Inside the top crate of a filter, a spray bar hangs from the inlet fitting. This piece connects the two, and the owner pulls it off by hand, with the bar, for cleaning.

Datum is the root of the inlet's spigot. The spigot is 19.9 mm across and 16 mm long, and carries a greased O-ring at 9 mm, in a groove 17.8 mm across (ring 17.5 x 1.5 mm). Its tip has two notches, top and bottom, 3.2 mm wide and 3 mm deep.

At the other end comes a PVC-U elbow, cemented, with a socket for 20 mm pipe, 17 mm deep. The elbow's mouth is 28 mm from the spray bar's axis, which must lie 68 mm from the datum, over the middle of the crate.

The bar sticks out to one side and, full of water, twists the joint with about 0.07 N m. It must stay level. Flow: up to 800 L/h. Make 30,000 a year.

Of the 68 mm to the spray bar's axis, the elbow takes 28 mm, so the body is 40 mm long. Beyond it a 20 mm spigot, 16 mm long, is cemented into the elbow. That calls for PVC-U, moulded with a core from each end.

The other end is a socket 16 mm deep that narrows from 20.4 to 20.1 mm. At the O-ring it measures about 20.2 mm, which squeezes the ring by 19%: tight enough to seal, yet it pulls off by hand.

A greased ring alone would let the bar droop. Two teeth at the socket's root, 3 mm wide and 2.5 mm long, enter the notches. At 0.07 N m each takes under 4 N.

The body is 26 mm outside, and the bore is 15.6 mm at its narrowest. Nothing sets the elbow's angle while the cement is wet, so assembly needs a jig or a careful eye.

CAD program (FreeCAD, mm):

```python
"""Sleeve. Pushes on the inlet's bulkhead and carries the spray bar."""

from math import radians, tan
import FreeCAD as App
import Part
from FreeCAD import Vector

PIPE, BORE = 20, 16
SOCKET, SOCKET_ROOT, SOCKET_MOUTH = 16, 20.1, 20.4  # the mouth is 0.1 over the standard's, for draft
THROAT = 18
EDGE = 0.5
TAPER = 0.6
SLEEVE_D = 26
SLEEVE_L = 40
STEP = 2.5
TOOTH, TOOTH_L = 3, 2.5  # two teeth in its sleeve keep the spray bar level


def narrowed(diameter, depth):
    """Radius at the tip of a drafted core."""
    return diameter / 2 - depth * tan(radians(TAPER))


def make_socket(tighter=0.0, depth=SOCKET):
    """The room for a pipe's end: mouth at z = 0, with a lead-in."""
    mouth, root = (SOCKET_MOUTH - tighter) / 2, (SOCKET_ROOT - tighter) / 2
    lead_in = Part.makeCone(mouth + EDGE, mouth, EDGE)
    return lead_in.fuse(Part.makeCone(mouth, root, depth - EDGE, Vector(0, 0, EDGE)))


def make_adaptor(length, mouth):
    """Its mouth at z = 0, a spigot from z = length."""
    step, tip = length - STEP, length + SOCKET
    body = Part.makeCylinder(SLEEVE_D / 2, length)
    rims = [e for e in body.Edges if isinstance(e.Curve, Part.Circle)]
    body = body.makeChamfer(2 * EDGE, rims)
    body = body.fuse(Part.makeCylinder(PIPE / 2, tip))
    throat = Part.makeCone(THROAT / 2, narrowed(THROAT, step - SOCKET), step - SOCKET, Vector(0, 0, SOCKET))
    bore = Part.makeCone(narrowed(BORE, tip - step), BORE / 2, tip - step, Vector(0, 0, step))
    return body.cut(mouth).cut(throat).cut(bore)


teeth = Part.makeBox(
    TOOTH, PIPE + 2, TOOTH_L, Vector(-TOOTH / 2, -(PIPE + 2) / 2, SOCKET - TOOTH_L)
).cut(Part.makeCylinder(THROAT / 2, TOOTH_L, Vector(0, 0, SOCKET - TOOTH_L)))

result = make_adaptor(SLEEVE_L, make_socket()).fuse(teeth.Solids).removeSplitter()
Part.show(result)
```
